Room light from the front and sides upsets the rover's line sensor. Design a shade for it, one a year.

The sensor's housing hangs upright and looks down. Use the top one of its three mounting holes as the datum. The housing is 23 mm wide and reaches from 6 to 28 mm ahead of the hole, and from 4 mm above it to 44 mm below. The lamp and light detector look out of the bottom face, 14 mm ahead of the hole and 3.5 mm to either side of the middle. The floor is 53.6 mm below the hole. Behind the housing are the beams that carry it, so that side must stay open.

The rover crosses tape and mat edges 2 mm high and must not drag the shade over them. The shade carries no load, but it will be knocked, and students should be able to replace it in minutes. Dry indoor use.

A shade that gets knocked should be soft and cost almost nothing, so I use 0.3 mm card. It is laser-cut as one flat strip and folded twice over a form into a U: one panel across the front, one down each side, nothing behind.

Inside it is 23 mm wide, to lie against the housing. The folds have a 0.6 mm inner radius, so that the card bends without cracking. The side panels reach back to the housing's rear face.

A dab of glue behind the front panel and a 2.5 mm wide cable tie round card and housing, 30 mm below the hole, hold the shade. The way round is 2 × (23.6 + 22.3) = 92 mm, so I take a 150 mm tie. To replace the card, snip the tie and peel the card off.

The card starts 9 mm below the top mounting hole and ends at 45.5 mm, 1.5 mm lower than the sensor's face. That lip helps to shade the floor under the lamp and detector. It leaves 53.6 − 45.5 = 8.1 mm to the floor, four times the edges that the rover crosses. A longer lip would shade more, but would be the first thing to catch.

Low light still comes in under the lip: from the front up to atan(8.1 / 14) = 30°, and from the nearer side up to atan(8.1 / 8) = 45°. If that upsets the sensor, end the card at 48.6 mm. It then clears the floor by 5 mm, and the two angles fall to 20° and 32°.

The part in CadQuery (millimetres):

```python
"""Light skirt. Card round the front and sides of the floor sensor.

The origin lies on the sensor's top mounting hole; y points down and z ahead.
"""

import cadquery as cq

SENSOR_W = 23
SENSOR_Z = (6, 28)
SKIRT_T, SKIRT_R, SKIRT_Y = 0.3, 0.6, (9, 45.5)


def block(width, top, r):
    """A block as long as the skirt, with its front corners rounded to radius r."""
    return (
        cq.Workplane("XY", origin=(0, SKIRT_Y[0], SENSOR_Z[0]))
        .box(width, SKIRT_Y[1] - SKIRT_Y[0], top - SENSOR_Z[0], centered=(True, False, False))
        .edges("|Y and >Z")
        .fillet(r)
    )


outer = block(SENSOR_W + 2 * SKIRT_T, SENSOR_Z[1] + SKIRT_T, SKIRT_R + SKIRT_T)
inner = block(SENSOR_W, SENSOR_Z[1], SKIRT_R)

result = outer.cut(inner)
```
